- Job: carries a covered robot track on a concrete floor and ties its two long beams together. Four stand along each track; 240 a year.
- Datum: centre of the foot on the floor; y runs across the track.
- Beams: 45 mm wide, centred at y = ±107.5, standing on the foot. Each has a 10 mm slot along the middle of its underside, 12.5 mm deep, with M6 nuts inside.
- Floor pan: 1 mm sheet lying on the foot between the beams, with 4.5 mm holes at y = ±60.
- Floor: M12 anchors, outside the side walls, whose lower faces are at y = ±132. From 91 mm above the floor the walls lean out to y = ±152, over the anchors; they unscrew from the beams. Nothing may pass y = ±190.
- Load: a quarter of about 123 kg, a 1,000 N step, and a share of about 1,050 N along the track when the carriage hits its end.
- Indoors, dust and splashes.

The foot lies flat on the floor, so it works mainly as a clamped tie and a plain plate is enough: S235, laser cut, 326 x 62 x 6 mm, zinc plated against splashes.

Thickness follows from the beam screws. They enter from below and must not touch the floor. An M6 countersink goes 3.4 mm deep before it meets its 6.6 mm hole, so 3 mm plate could not hold the head flush; 6 mm leaves 2.6 mm of straight hole under it. Two screws at each beam, 31 mm apart, keep the foot square to the track.

The same 6 mm gives the pan's M4 screws a full thread, tapped straight through.

The 13 mm anchor holes are at y = ±145. A 24 mm washer there clears the wall by 1 mm, and 11.5 mm of plate remains outside the hole. About 100 mm above the foot the wall leans out over the anchor, so the walls stay off until the anchors are set and tightened. Corners have an 8 mm radius and the edges are broken 0.3 mm, because people handle and kick this part.

The model, in build123d:

```python
"""Foot."""

from dataclasses import dataclass
from build123d import *

PITCH = {2: 0.4, 2.5: 0.45, 3: 0.5, 4: 0.7, 5: 0.8, 6: 1, 8: 1, 12: 1.5, 14: 1.5, 16: 1.5, 20: 1.5}  # M8 and over are fine threads
CLEARANCE = {2.5: 2.9, 3: 3.4, 4: 4.5, 5: 5.5, 6: 6.6}  # ISO 273 medium
SUNK_HEAD = 2.24  # ISO 10642, head over thread diameter
EDGE_BREAK = 0.3  # on cut edges that a hand meets
FOOT_L, FOOT_W, FOOT_T, FOOT_R = 326, 62, 6, 8
ANCHOR_D, ANCHOR_Y = 13, 145  # for M12 anchors
BEAM_Y = 107.5
PAN_SCREW_Y = 60
DOWN = (Align.CENTER, Align.CENTER, Align.MAX)
X, Y, Z = Vector(1, 0, 0), Vector(0, 1, 0), Vector(0, 0, 1)
SIDES = (-1, 1)


def at(x=0, y=0, z=0, out=Z, along=None):
    """A place on a face, its z pointing out of the face."""
    return Plane((x, y, z), x_dir=along or (Y if abs(out.X) > 0.9 else X), z_dir=out).location


@dataclass
class Holes:
    """A pattern of like holes. thread: the depth tapped; head: a counterbore's diameter and depth; sink: a countersink's diameter; slot: length added along x."""

    places: list
    d: float
    depth: float
    thread: float = 0
    head: tuple = ()
    sink: float = 0
    reamed: bool = False
    blind: bool = False
    slot: float = 0


def clear(places, size, depth, **more):
    return Holes(places, CLEARANCE[size], depth, **more)


def countersunk(places, size, depth, deeper=0):
    return clear(places, size, depth, sink=SUNK_HEAD * size + 2 * deeper)


def tapped(places, size, depth, drilled=0, **more):
    return Holes(places, size, drilled or depth, thread=depth, blind=bool(drilled), **more)


def drill(patterns):
    for h in patterns.values():
        if h.slot:
            extrude(slots(h.places, h.slot, h.d), -h.depth, mode=Mode.SUBTRACT)
            continue
        with Locations(*h.places):
            if h.thread:
                Cylinder(h.d / 2, h.thread, align=DOWN, mode=Mode.SUBTRACT)
            if h.depth > h.thread:
                Cylinder((h.d - PITCH[h.d] if h.thread else h.d) / 2, h.depth, align=DOWN, mode=Mode.SUBTRACT)
            if h.head:
                Cylinder(h.head[0] / 2, h.head[1], align=DOWN, mode=Mode.SUBTRACT)
            if h.sink:
                Cone(1, h.sink / 2, h.sink / 2 - 1, align=DOWN, mode=Mode.SUBTRACT)


def outline(points, plane=Plane.XY):
    """A sketch through corners (u, v) or (u, v, radius)."""
    with BuildSketch(plane) as sketch:
        with BuildLine():
            Polyline(*[p[:2] for p in points], close=True)
        make_face()
        for p in points:
            if len(p) > 2:
                fillet(sketch.vertices().sort_by_distance((*p[:2], 0))[0], p[2])
    return sketch.sketch


def slots(places, run, width):
    with BuildSketch(*map(Plane, places)) as sketch:
        SlotCenterToCenter(run, width)
    return sketch.sketch


def oblong(length, width, *radius):
    return [(x * length / 2, y * width / 2, *radius) for x, y in ((-1, -1), (1, -1), (1, 1), (-1, 1))]


FOOT_OUTLINE = oblong(FOOT_W, FOOT_L, FOOT_R)
FOOT_HOLES = {
    "anchors": Holes([at(0, s * ANCHOR_Y, FOOT_T) for s in SIDES], ANCHOR_D, FOOT_T),
    "beams": countersunk([at(e * FOOT_W / 4, s * BEAM_Y, 0, -Z) for e in SIDES for s in SIDES], 6, FOOT_T),
    "pan": tapped([at(0, s * PAN_SCREW_Y, FOOT_T) for s in SIDES], 4, FOOT_T),
}
points = FOOT_OUTLINE
thickness = FOOT_T
holes = FOOT_HOLES
broken = True

with BuildPart() as part:
    extrude(outline(points), thickness, dir=Z)
    if broken:
        chamfer(part.edges().filter_by(Plane.XY), EDGE_BREAK)
    drill(holes)

result = part.part
```
